On the front axle of our small underwater crawler, a 20 mm aluminium tube runs across through two carriers. Something must keep it from shifting sideways when the tracks scrub in a turn, which pushes with about 40 N. The part goes round the tube on each side, between the carrier's outer face and a flange at the tube's end, 39 mm further out. The flange is 24 mm across.

The tube moves fore and aft in a slot through the carrier when the tracks are tensioned, so the part has to slide over the carrier's face with it. With its chamfer, the slot's mouth in that face is 21.9 mm high and about 41 mm long. Expect sand and sea water. There are two per crawler, ten a year.

It only takes end thrust, so a plain printed PETG ring does. The 20.3 mm bore slips over the tube, and the 24 mm outside is flush with the flange, with no step to catch weed.

The bore's edges are chamfered by 0.5 mm, which leaves an end face of about 96 mm². At the carrier most of that lies over the slot. Only two segments bear, above and below the mouth, each about 1 mm high and 7 mm² in area. The thrust presses on them with 40 / 14 = 2.9 MPa. PETG yields at about 45 MPa, so they hold, and the ring slides on the carrier only while the tracks are tensioned, when the crawler stands still and this thrust is absent.

At 38.6 mm it is 0.4 mm shorter than the gap, so it never clamps the carrier when the tube is moved. It is printed upright, which keeps it round and puts the thrust square on the layers. A brim holds the narrow foot to the bed.

CAD program (CadQuery, mm):

```python
"""Axle sleeve. Between the carrier and the flange at the tube's end; it takes the tracks' side thrust."""

import cadquery as cq

PLAY = 0.3
TUBE_D = 20
TUBE_Y = 143
SLEEVE_D = 24
SLEEVE_PLAY = 0.2
CARRIER_Y = 83
CARRIER_W = 42


def turned(*profile):
    """The half section (r, z) of a round piece."""
    return cq.Workplane("XZ").polyline(profile).close().revolve(360, (0, 0), (0, 1))


length = TUBE_Y - CARRIER_Y - CARRIER_W / 2 - 2 * SLEEVE_PLAY
bore = (TUBE_D + PLAY) / 2
sleeve = turned(
    (bore + 0.5, 0),
    (SLEEVE_D / 2, 0),
    (SLEEVE_D / 2, length),
    (bore + 0.5, length),
    (bore, length - 0.5),
    (bore, 0.5),
)

result = sleeve
```
